A show drone carries a plain ornament with a gun's outline; it must have no bore, no moving part and no wiring. This is its main body, 30 a year. The datum is on the hub's axis, level with the underside of the battery cradle above, with +x to the nose. The body hangs from four 8 mm bosses at x ±27, y ±46.5, each with an M3 insert. A strap 1 mm thick passes under the cradle around x −50, and the cradle ends at x 44. The drone's feet end 5 mm below the datum, so with the ornament on it needs a raised stand, which is no part of the drone. A separate rod, reaching 103 mm forward, is glued into the front face by an 8 mm square spigot 14 mm long, 34 mm below the datum. Body and rod together measure 300 to 400 mm. The ornament may weigh 0.3 kg, which in a hard climb pulls with 8 N.

Its only load is its own weight, so the outline and low mass decide the shape. That holds only on the raised stand: the keel reaches 109 mm below the datum, 104 mm below the feet, and would strike a flat floor first. The stand must hold the feet higher than that, at landing as well as at take-off, since the ornament is screwed on and can't come off in the air. The drone may land on its feet only when it has flown without the ornament. PA12 powder printing makes it as one piece, lying on its side.

The body is 258 mm long, which gives 361 mm with the rod. The main part is 18 mm wide; the stock and keel are 9 mm. Two pockets, open at the top, leave 2 mm side walls and let the powder out. A pod ahead of the cradle is hollow too, with 2 mm walls, and open only to the rear.

Two pylons at x ±27 spread into saddles that reach the bosses. The saddles touch only at their ends and stay 1 mm clear of the cradle's floor between them. The ends are 3 mm thick, so an M3 × 8 screw fills a 5 mm insert.

The rod's seat is a blind square hole, 8.3 mm wide and 14.5 mm deep. Four cross slots and a row of grooves are decoration.

The part in CadQuery (millimetres):

```python
"""Inert gun body. An ornament of one piece with blind pockets, cross slots and no bore. The origin is on the hub's axis, 109 mm below the brief's datum, which is at z = CRADLE_Z."""

import cadquery as cq

ARM_TOP = 159
ROOT_H = 19
BOTTOM_T = 2
BOTTOM_Z = ARM_TOP - ROOT_H - BOTTOM_T
M3_CLEAR = 3.4
BATTERY = (105, 80, 22)
CRADLE_T = 2
CRADLE_LIP = 2
BAY_SPARE, BAY_HEADS = (5, 4, 1.5), 1.5  # spare length, width and height in the cradle for a larger battery, and room for screw heads above it
BAY_W, CRADLE_HEADROOM = BATTERY[1] + BAY_SPARE[1], CRADLE_LIP + BAY_SPARE[2] + BAY_HEADS
CRADLE_BOSS_D = 8
CRADLE_Z = BOTTOM_Z - CRADLE_HEADROOM - BATTERY[2] - CRADLE_T
ROD_Z = 75
ROD_START = 122
ROD_SPIGOT = 14
ROD_SQUARE = 8
PYLON_X, PYLON_D = (-27, 27), 10
SADDLE_Y, SADDLE_END_T, SADDLE_T, SADDLE_GAP = BAY_W / 2 + 4.5, 3, 11, 1
BODY_W, STOCK_W, GRIP_W = 18, 9, 12
BODY = ((ROD_START, 68), (ROD_START, 83), (40, 86), (-70, 86), (-78, 78), (-78, 56), (-40, 48), (26, 48), (36, 64))
STOCK = ((-74, 78), (-136, 74), (-136, 14), (-112, 14), (-92, 46), (-74, 58))
STOCK_WINDOW = ((-90, 66), (-127, 64), (-127, 24), (-116, 24))
GRIP = ((-38, 52), (-58, 56), (-72, 20), (-52, 16))
KEEL = ((8, 52), (-22, 52), (-26, 26), (-24, 0), (0, 0), (2, 26))
POD, POD_Z, POD_X, POD_CORNER, POD_WALL = (25, 30), 106, (45, 79), 8, 2
UNDER_ROD_D, UNDER_ROD_Z, UNDER_ROD_X = 12, 58, (24, 100)
FLUTES, FLUTE_X, FLUTE_PITCH = 4, 54, 14
GROOVES, GROOVE_X, GROOVE_Z, GROOVE_PITCH = 6, 101, 82, 6
ORNAMENT_SCREWS = [(x, s * SADDLE_Y) for x in PYLON_X for s in (-1, 1)]


def side_view(points, width):
    """A side outline with rounded corners, drawn out to that width about the middle plane."""
    view = cq.Sketch().polygon([*points, points[0]]).vertices().fillet(2)
    return cq.Workplane("XZ", origin=(0, width / 2, 0)).placeSketch(view).extrude(width)


body = side_view(BODY, BODY_W)
for outline, width in ((STOCK, STOCK_W), (GRIP, GRIP_W), (KEEL, STOCK_W)):
    body = body.union(side_view(outline, width))
body = body.cut(side_view(STOCK_WINDOW, BODY_W))
top = max(z for _, z in BODY)

# Hollow from above, between and behind the pylons
for x in (0, -52):
    body = body.cut(
        cq.Workplane("XY", origin=(x, 0, top - 28)).box(36, BODY_W - 4, 28, centered=(True, True, False))
    )

# Two pylons, each with a saddle that reaches out to the cradle's walls
ridge, end = CRADLE_Z - SADDLE_GAP, SADDLE_Y + CRADLE_BOSS_D / 2
half = ((end - CRADLE_BOSS_D, ridge), (end - CRADLE_BOSS_D, CRADLE_Z), (end, CRADLE_Z), (end, CRADLE_Z - SADDLE_END_T), (end - CRADLE_BOSS_D, CRADLE_Z - SADDLE_END_T), (PYLON_D / 2 + 1, ridge - SADDLE_T))
for x in PYLON_X:
    saddle = (
        cq.Workplane("YZ", origin=(x - PYLON_D / 2 - 0.5, 0, 0))
        .polyline([*half[::-1], *[(-y, z) for y, z in half]])
        .close()
        .extrude(PYLON_D + 1)
    )
    pylon = cq.Workplane("XY", origin=(x, 0, top - 1)).circle(PYLON_D / 2).extrude(ridge - top)
    body = body.union(saddle).union(pylon)
body = body.cut(
    cq.Workplane("XY", origin=(0, 0, CRADLE_Z))
    .pushPoints(ORNAMENT_SCREWS)
    .circle(M3_CLEAR / 2)
    .extrude(-SADDLE_END_T)
)

# Blind pod on its saddle, open to the rear
body = body.union(
    cq.Workplane("XY", origin=(sum(POD_X) / 2, 0, top - 2))
    .box(20, STOCK_W, POD_Z - top - POD[1] / 2 + 3, centered=(True, True, False))
)
pod_plane = cq.Workplane("YZ", origin=(POD_X[0], 0, POD_Z))
pod = (
    pod_plane.rect(*POD)
    .extrude(POD_X[1] - POD_X[0])
    .edges("|X")
    .fillet(POD_CORNER)
    .faces(">X")
    .edges()
    .fillet(POD_WALL)
)
pocket = (
    cq.Workplane("YZ", origin=(POD_X[0], 0, POD_Z))
    .rect(POD[0] - 2 * POD_WALL, POD[1] - 2 * POD_WALL)
    .extrude(POD_X[1] - POD_X[0] - POD_WALL)
    .edges("|X")
    .fillet(POD_CORNER - POD_WALL)
)
body = body.union(pod).cut(pocket)

# Round bar under the fore end
body = body.union(
    cq.Workplane("YZ", origin=(UNDER_ROD_X[0], 0, UNDER_ROD_Z))
    .circle(UNDER_ROD_D / 2)
    .extrude(UNDER_ROD_X[1] - UNDER_ROD_X[0])
)
body = body.union(
    cq.Workplane("XY", origin=(UNDER_ROD_X[1] - 14, 0, UNDER_ROD_Z)).box(14, 6, 12, centered=(True, True, False))
)

# Cross slots and ribbed back of the fore end, and the blind seat of the rod
flutes = (
    cq.Workplane("XZ", origin=(0, BODY_W, 0))
    .pushPoints([(FLUTE_X + k * FLUTE_PITCH, ROD_Z) for k in range(FLUTES)])
    .slot2D(10, 6)
    .extrude(2 * BODY_W)
)
grooves = (
    cq.Workplane("XZ", origin=(GROOVE_X, BODY_W, top))
    .rarray(GROOVE_PITCH, GROOVE_PITCH, GROOVES, 1)
    .rect(GROOVE_PITCH / 2, 2 * (top - GROOVE_Z))
    .extrude(2 * BODY_W)
)
seat = (
    cq.Workplane("YZ", origin=(ROD_START, 0, ROD_Z))
    .rect(ROD_SQUARE + 0.3, ROD_SQUARE + 0.3)
    .extrude(-ROD_SPIGOT - 0.5)
)
body = body.cut(flutes).cut(grooves).cut(seat)

result = body
```
